A haptic glove is anchored to the forearm by this part, which a dial and lace draw tight by 14 mm. From the wrist's axis, x points to the thumb, y to the back and z to the fingers. The padded wrist is two half-rounds of 26 mm radius, centred at x ±13.3. On the palm side a separate plate covers the closure. Angles count from the palm, round each half-round. Lace guides are held by 3 mm rivets at 92° on the thumb side and 65° on the other, at z 127 and 156; a forearm case by four more on the back, at x ±8, z 127 and 151. A 1.2 mm lace is knotted at 97° and at 62°, z 173, and pulls toward the fingers with 44 N at each end. When the hand bends back 30°, a case on it nears the top edge at the back, on the little-finger side. Room runs from z 110 to 180. Make 100 a year.

A cuff has to be supple round the arm yet hold rivets and knots, so I choose 1.5 mm leather, cut flat with all its holes and then set round a wrist form.

It runs from z 114 to 178, which leaves leather beyond every rivet. The ends stop 22 mm apart under the palm plate; after 14 mm of tightening they still don't meet. Rivet holes are 3.1 mm.

The lace passes through 2 mm eyes, each with 4 mm of leather between hole and top edge. Along its two shear lines, 44 N give 44/(2 × 4 × 1.5) = 3.7 MPa. Toward the little finger, the top edge at the back is scalloped 12 mm deep to make room for the hand's case. The scallop slopes out before it reaches the eye on that side, so the eye keeps its full edge.

The part in build123d (millimetres):

```python
"""Wrist strap."""

import math
from build123d import *

WRIST_TWIST, WRIST_R, WRIST_FLAT = 12, 26, 13.3  # the wrist is a stadium, turned against the hand
FINGERS = {  # knuckle x, z, spread, bend, first and second phalanx, gusset, band, lead of the brake lane
    "Index": (22.5, -7, -1, 3, 40, 23, 24, 31, 6),
    "Middle": (-2, -7, -1, 3, 40, 23, 24, 31, 6),
    "Ring": (-25, -19, -7, 3, 40, 23, 24, 31, 6),
    "Little": (-49.5, -31, -16, 3, 32, 19, 21, 25, 2),
}
THUMB_LEAN = 25
GUSSET_R = 11.5
EYE_D = 2
FORE_RIVETS = [(x, z) for x in (-8, 8) for z in (127, 151)]
SHEET, STRAP_Z, STRAP_GAP = 1.5, (114, 178), 22
SCALLOP_X, SCALLOP_Y, SCALLOP_DEPTH = (18, -6), (-6, 7), 12  # room for the hand case as the wrist bends back: top and foot of its slopes on the back and on the side
STRAP_R = WRIST_R + SHEET
LACE_GUIDES = (127, 156)
LACE_ANGLES = (92, -65)
RIVET_HOLE = 3.1
STRAP_EYES = [(97, 173), (-62, 173)]
WRIST = Rot(0, 0, -WRIST_TWIST)
FORE = WRIST * Pos(0, STRAP_R, 0)
HAND = Pos(0, -7, 290) * Rot(6, 0, 0)
FACE_BACK, FACE_PALM = Rot(-90, 0, 0), Rot(90, 0, 0)  # turn z toward the back of the hand, or toward the palm
ROOT = {d: HAND * Pos(f[0], 0, f[1]) * Rot(0, f[2], 0) for d, f in FINGERS.items()}
ROOT["Thumb"] = Pos(48, -19, 269) * Rot(0, 0, 20) * Rot(14, 0, 0) * Rot(0, 0, -90)
FIRST = {d: ROOT[d] * Rot(f[3], 0, 0) for d, f in FINGERS.items()} | {"Thumb": ROOT["Thumb"] * Rot(-THUMB_LEAN, 0, 0)}


def round_wrist(angle, z, radius):
    """A frame on the cuff that faces -y at angle 0; positive angles go round the thumb side."""
    return WRIST * Pos(math.copysign(WRIST_FLAT, angle), 0, z) * Rot(0, 0, angle) * Pos(0, -radius, 0)


LACE_FRAMES = [round_wrist(a, z, STRAP_R) * Rot(0, 180 * (a < 0), 0) for a in LACE_ANGLES for z in LACE_GUIDES]


def peg(d, start, end, frame=Location()):
    run = Vector(end) - Vector(start)
    return frame * Solid.make_cylinder(d / 2, run.length, Plane(start, z_dir=run))


def glove_holes():
    """(frame, diameter, depth): each is punched along the frame's -z."""
    holes = [(FIRST[d] * Pos(0, 0, 28), 2 * GUSSET_R, 22) for d in FINGERS] + [(FIRST["Thumb"] * Pos(0, 0, 12), 2 * GUSSET_R, 12)]
    holes += [(frame * FACE_PALM, RIVET_HOLE, 5) for frame in LACE_FRAMES]
    return holes + [(FORE * Pos(x, 0, z) * FACE_BACK, RIVET_HOLE, 5) for x, z in FORE_RIVETS]


def cuff_band(radius, thickness, span):
    with BuildPart() as band:
        with BuildSketch(Plane.XY.offset(span[0])):
            SlotCenterToCenter(2 * WRIST_FLAT, 2 * (radius + thickness))
            SlotCenterToCenter(2 * WRIST_FLAT, 2 * radius, mode=Mode.SUBTRACT)
            with Locations((0, -radius)):
                Rectangle(STRAP_GAP, 4 * thickness, mode=Mode.SUBTRACT)  # its ends stop short of each other under the palm plate
        extrude(amount=span[1] - span[0])
    return band.part


top, foot = STRAP_Z[1], STRAP_Z[1] - SCALLOP_DEPTH
holes = [hole for hole in glove_holes() if hole[0].position.Z < STRAP_Z[1]] + [(round_wrist(a, z, STRAP_R) * FACE_PALM, EYE_D, 5) for a, z in STRAP_EYES]
with BuildPart() as scallop:
    for plane, (start, end), side, mode in ((Plane.XZ, SCALLOP_X, -1, Mode.ADD), (Plane.YZ, SCALLOP_Y, 1, Mode.INTERSECT)):
        with BuildSketch(plane):
            Polygon(*[(start, top), (end, foot), (side * 2 * STRAP_R, foot), (side * 2 * STRAP_R, top)][::side], align=None)
        extrude(amount=2 * STRAP_R, both=True, mode=mode)
with BuildPart() as strap:
    add(cuff_band(WRIST_R, SHEET, STRAP_Z))
    add(scallop.part, mode=Mode.SUBTRACT)
    add([peg(d, (0, 0, 1), (0, 0, -depth), WRIST.inverse() * frame) for frame, d, depth in holes], mode=Mode.SUBTRACT)

result = strap.part
```
